A soft stop is wanted for the rear of a small air piston, 3,000 a year. Take the floor of the piston's recess as zero, in mm.

The recess is 2.0 deep and 9.0 across at the mouth, with an undercut 9.8 across over the 0.7 next to the floor. The stop must hold itself in there. It must touch first when the piston's rear face is still 1.0 from the flat end cover.

The cover has an M5 thread in its middle. A bolt may be screwed through it, and then the bolt's flat tip, 3.8 across, takes the landing alone. Each landing brings up to 0.04 J. Afterwards air enters from the side and must get between stop and cover to start the piston. Greased, 0 to 50 °C.

A tough, springy disc that snaps into an undercut points to moulded urethane, here TPU of 95 Shore A. It goes in by hand, with no glue.

The disc is 8.9 mm across and 3.0 thick: 2.0 in the recess and 1.0 proud. At its back a flange 9.7 across and 0.6 thick fills the undercut with 0.1 of play.

Four notches in the face, 1.2 wide and 0.4 deep, let air in under the disc. Without them it could lie flat on the cover and hide part of the piston from the pressure. They stop at a whole pad 4.6 mm across in the middle, so the 3.8 mm bolt tip always lands on full thickness. The full 3 mm under the tip also spreads the blow better than a thin facing would.

CAD program (CadQuery, mm):

```python
"""Piston bumper. The back is z = 0."""

import cadquery as cq

PISTON_RECESS_DEPTH = 2  # the bumper fills it from floor to mouth
BUMPER_D = 9
BUMPER_PROUD = 1
BUMPER_PLAY = 0.1
UNDERCUT_D, UNDERCUT_W = 9.8, 0.7  # a bumper's flange snaps in here
BUMPER_NOTCH_W, BUMPER_NOTCH_DEPTH, BUMPER_NOTCHES = 1.2, 0.4, 4  # let air reach the whole piston face
BUMPER_PAD_D = 4.6  # the disc's middle stays whole for the stop bolt's tip


def bumper_disc(sink):
    """A urethane disc for a recess of that depth, with its flange at the back and air notches in its face."""
    height, rim, pad = sink + BUMPER_PROUD, BUMPER_D / 2, BUMPER_PAD_D / 2
    flange = cq.Workplane("XY").circle((UNDERCUT_D - BUMPER_PLAY) / 2).extrude(UNDERCUT_W - BUMPER_PLAY)
    notches = (
        cq.Workplane("XY", origin=(0, 0, height))
        .polarArray((rim + pad) / 2, 45, 360, BUMPER_NOTCHES)
        .rect(rim - pad, BUMPER_NOTCH_W)
        .extrude(-BUMPER_NOTCH_DEPTH)
    )
    return (
        cq.Workplane("XY")
        .circle((BUMPER_D - BUMPER_PLAY) / 2)
        .extrude(height)
        .union(flange)
        .cut(notches)
    )


result = bumper_disc(PISTON_RECESS_DEPTH)
```
